Please design the inner wall that stands 23 mm left of the centreline in our inflatable wing. It ties the upper skin to the lower one and sets the wing's section there.

Heights are from the seam plane, y runs forward. The section goes from y = 20 to 1,105. It is 95 mm high above and below the plane between y = 410 and 880, and rounds down to the plane at both ends. The next walls are 46 mm to the left and 46 mm to the right.

An equipment tub hangs from the upper skin, centred on y = 650. With its stiffening foot it reaches down to 11.3 mm above the plane. Its rib's stem is bonded to this wall's right face, down to 0.5 mm above the plane, and the wall holds the tub down by it. At this wall its outside spans 188 mm each way at the top and 175 mm at the floor; its flange, with the foot, reaches 216 mm each way and down to 91.3 mm.

Pressure is 0.3 bar, at most 0.55. Air must pass freely between cells. The upper skin is closed from the middle outward, so only the left side is open for joining. We need 20 a year.

At 0.55 bar the wall holds a 46 mm strip of skin: 0.055 x 46 = 2.5 N/mm. Nylon cloth coated with polyurethane, 150 g/m2, bears 18 N/mm and welds to the skins. It is laser cut flat.

The edge carries 8 mm tabs with 3 mm snips between them, so that straight folds can follow the curved section. All fold to the left, where the welding anvil still has room. Folded to one side, their welds are peeled by the 2.5 N/mm, and a coating may let go at a few N/mm: they, not the cloth, are the weak place. Before the first wall is made, welded strips of this cloth must be peeled apart, and should hold at least 5 N/mm.

The body runs from about y = 44 to 1,075 and stops short of both ends, so air passes there. Five round ports pass the rest. The three in the full-height parts are about 70 to 95 mm across. Beside the largest, the mean pull rises to 2.5 x 206/(206 - 94) = 4.6 N/mm, a quarter of the cloth's strength. Right at the port's edge it peaks at about 2.2 times that, 10 N/mm, which is over half of what the cloth bears. The two under the tub are about 47 mm and sit low, since only 103 mm of height is left there and the rib's stem laps the top 10.

The notch's floor lies 10.8 mm above the plane, and its sides clear the tub by about 2 mm.

The part in CadQuery (millimetres):

```python
"""Left web 1. X runs forward, as the brief's y does, Y up from the seam plane and Z to the right."""

import math
import cadquery as cq

WEB = 0.3
SEAM = 10
PITCH = 46  # width of a cell
DECK, DECK_REAR = 95, 410  # half the thickness of the body, and where its flat back ends
HINGE_X, HINGE_Y, HINGE_SWEEP = 600, -297, 6
BODY_RIBS = [(1105, 225, 20, DECK), (1104, 225, 19, DECK), (1096, 240, 17, DECK), (1066, 280, 11, DECK), (980, 290, 0, DECK),
             (858, 250, -15, 91), (738, 220, -34, 86), (664, 200, -54, 80), (606, 190, -88, 74), (548, 180, -175, 68)]
WEB_START = 0.25  # a web begins this far round the nose
PORT = 1.0  # a web's air ports are this share of its half height
TAB, TAB_ROOT, TAB_R, SNIP = 8, 3, 0.5, 3  # width, flat root, fold, and the snip between two
TAB_SAG, TAB_NIP = 1, 0.1  # how far a straight fold may leave the skin, and how far the weld sinks it in
BAY_Y, BAY_A, BAY_B = 650, 183, 215  # middle and half axes of the tub's flange
TUB_T = 2.5
TUB_FLANGE = 28
WELL_DEPTH = 80
WELL_TAPER = 12
TUB_RIB_H = 12
RIB_FOOT = (10, 1.2)
RIB_PLAY = 2
FLOOR_Z = DECK - WELL_DEPTH


def sin(degrees):
    return math.sin(math.radians(degrees))


def cos(degrees):
    return math.cos(math.radians(degrees))


def tan(degrees):
    return math.tan(math.radians(degrees))


def profile(section, wall=0.0):
    """Control points (y, height) of a section's four curves; with wall, those of the cloth's outer face."""
    c_le, crest, deck, c_heel, c_te, h, belly = section
    le, te = c_le + 0.6 * wall, c_te - 0.6 * wall
    nose, tail = c_le - crest, deck - c_heel
    # in the arch the tail comes right down to the seam
    heel = c_heel - 0.6 * wall
    curves = [[(le, 0), (le - 0.1 * nose, 0.6 * h), (le - 0.45 * nose, h), (crest, h)],
              [(crest, h), (deck, h)],
              [(deck, h), (deck - tail / 2, belly), (heel + 0.06 * tail, 0.62 * belly), (heel, 0)],
              [(heel, 0), ((2 * heel + te) / 3, 0), ((heel + 2 * te) / 3, 0), (te, 0)]]
    return [[(y, z + wall) for y, z in curve] for curve in curves]


def bezier(points, t):
    while len(points) > 1:
        points = [(a[0] + (b[0] - a[0]) * t, a[1] + (b[1] - a[1]) * t) for a, b in zip(points, points[1:])]
    return points[0]


def height(section, y):
    """Height of a section at y."""
    for curve in profile(section):
        if curve[-1][0] <= y <= curve[0][0]:
            low, high = 0, 1
            for _ in range(24):
                t = (low + high) / 2
                low, high = (t, high) if bezier(curve, t)[0] > y else (low, t)
            return bezier(curve, t)[1]
    return 0


def traced(section, wall=0.0):
    """Points along a section, from nose to tail."""
    return [cq.Vector(*bezier(curve, k / 50)) for curve in profile(section, wall) for k in range(51)]


def within_cell(rib, crown, far):
    """The section that lies a tab's width from a rib, in the cell toward the far rib."""
    u = TAB / PITCH
    return [a * ((1 - u) * (1 - 2 * u)) + c * (4 * u * (1 - u)) + b * (u * (2 * u - 1))
            for a, c, b in zip(traced(rib), traced(crown), traced(far))]


def chords(points):
    """The fewest of the points whose straights keep within TAB_SAG of them all."""
    a, b = points[0], points[-1]
    sag, k = max((abs((p - a).cross((b - a).normalized()).z), k) for k, p in enumerate(points))
    return [a, b] if sag <= TAB_SAG else chords(points[:k + 1]) + chords(points[k:])[1:]


def folded_tab(middle, out, length, lead, angle):
    # how far out from the web's body the outer faces of body and tab would meet
    corner = lead - WEB / 2 / tan(angle)
    fold = corner - (TAB_R + WEB) * tan(angle / 2)

    def bend(radius, turn):
        return fold + radius * sin(turn), WEB / 2 + TAB_R - radius * cos(turn)

    tip = (corner + TAB * cos(angle), -WEB / 2 + TAB * sin(angle))
    return (
        cq.Workplane(cq.Plane(middle, out, out.cross(cq.Vector(0, 0, 1))))
        .moveTo(-WEB, -WEB / 2)
        .lineTo(fold, -WEB / 2)
        .threePointArc(bend(TAB_R + WEB, angle / 2), bend(TAB_R + WEB, angle))
        .lineTo(*tip)
        .lineTo(tip[0] - WEB * sin(angle), tip[1] + WEB * cos(angle))
        .lineTo(*bend(TAB_R, angle))
        .threePointArc(bend(TAB_R, angle / 2), (fold, WEB / 2))
        .lineTo(-WEB, WEB / 2)
        .close()
        .extrude(length / 2, both=True)
    )


def tab(a, b, side, own, aside):
    """The tab on the straight from a to b. Its fold meets the skin's section own, and it leans so as to lie on the section aside."""
    along = (b - a).normalized()
    out, length = cq.Vector(along.y, -along.x) * side, (b - a).Length - SNIP

    def room(points):
        return min((p - a).dot(out) for p in points if -1 < (p - a).dot(along) < length + SNIP + 1)

    angle = round(90 - math.degrees(math.atan((room(aside) - room(own)) / TAB)))
    lead = round(room(own) + TAB_NIP * (2 if angle > 100 else 1), 1)  # a fold past square sinks deeper
    return folded_tab((a + b) * 0.5, out, length, lead, angle)


def web(rib, aside, notch):
    """A web's flat body and its tabs: X along the chord, Y up. Air passes its ports and its blunt ends.
    aside: the section on which its tabs may lie."""
    h = rib[5]
    own = traced(rib)
    count = len(own) // 4
    edge = traced(rib, -TAB_ROOT)[round(WEB_START * count):round(2.85 * count)]

    def turned_to(points, side):
        return [cq.Vector(p.x, side * p.y) for p in points]

    front, rear = (cq.Vector(y, h - TAB_ROOT) for y in (notch[0][0], notch[-1][0]))
    upper_front = chords([*(p for p in edge if p.x > front.x), front])
    upper_rear = chords([rear, *(p for p in edge if p.x < rear.x)])
    lower = turned_to(chords(edge), -1)

    outline = [*upper_front, *(cq.Vector(*p) for p in notch), *upper_rear, *lower[::-1]]
    plan = cq.Workplane("XY").polyline(outline).close()
    front, rear = edge[0].x, edge[-1].x
    ports = max(round((front - rear) / (2.2 * h + 12)), 2)
    for k in range(ports):
        y = round(rear + (front - rear) * (k + 0.5) / ports)
        d = round(PORT * height(rib, y))
        under_well = notch[-1][0] - d / 2 < y < notch[0][0] + d / 2
        plan = plan.moveTo(y, (FLOOR_Z - TUB_RIB_H - h) / 2 if under_well else 0).circle(d / (4 if under_well else 2))
    body = plan.extrude(WEB / 2, both=True)

    for side, points in ((1, upper_front), (1, upper_rear), (-1, lower)):
        for a, b in zip(points, points[1:]):
            if (b - a).Length > 3 * SNIP:
                body = body.union(tab(a, b, side, turned_to(own, side), turned_to(aside, side)))
    return body


def hinge_y(x):
    return HINGE_Y + (abs(x) - HINGE_X) * tan(HINGE_SWEEP)


def body_rib(number):
    """Section of a rib: le, crest, deck, heel, te, h, belly."""
    le, nose, te, h = BODY_RIBS[number - 1]
    return le, le - nose, min(DECK_REAR, le - nose - 40), te, hinge_y(PITCH * len(BODY_RIBS)) + SEAM, h, h


def swell(a, b, after):
    """The crown section of the cell between the first ribs a and b. The air rounds a cell to a circle about the seam plane that passes
    through the edges of both webs, so it keeps its width at any pressure. The deck stays smooth round the bay."""
    le, crest, deck, heel, te, h, belly = ((u + v) / 2 for u, v in zip(a, b))
    bulge = math.sqrt((a[5] ** 2 + b[5] ** 2) / 2 + PITCH ** 2 / 4) - h
    le += (b[0] - after[0]) / 16
    heel += (b[3] - after[3]) / 16
    return le, crest, deck, heel, te, DECK, belly + bulge


def well(grow=0.0):
    """Half axes of the bay's well at its mouth and at its floor."""
    a, b = BAY_A - TUB_FLANGE + grow, BAY_B - TUB_FLANGE + grow
    return (a, b), (a - WELL_TAPER, b - WELL_TAPER)


def bay_notch(s):
    """The cut in a web that lets the tub in, from front to rear."""
    def half(a, b):
        return round(b * math.sqrt(1 - ((s - WEB) / a) ** 2))

    under = TUB_T + RIB_FOOT[1] + 0.5
    mouth, floor = (half(a, b) for a, b in well(TUB_T + RIB_PLAY))
    steps = [(half(BAY_A + TAB, BAY_B + 3), DECK - under), (mouth, DECK - under), (floor, FLOOR_Z - under)]
    return [(BAY_Y + way * y, z) for way in (1, -1) for y, z in steps[::way]]


# Its tabs fold outboard, into the cell that is still open when the upper skin is welded to them.
rib, far, after = (body_rib(number) for number in (1, 2, 3))
aside = within_cell(rib, swell(rib, far, after), far)

result = web(rib, aside, bay_notch(PITCH / 2)).mirror("XY")
```
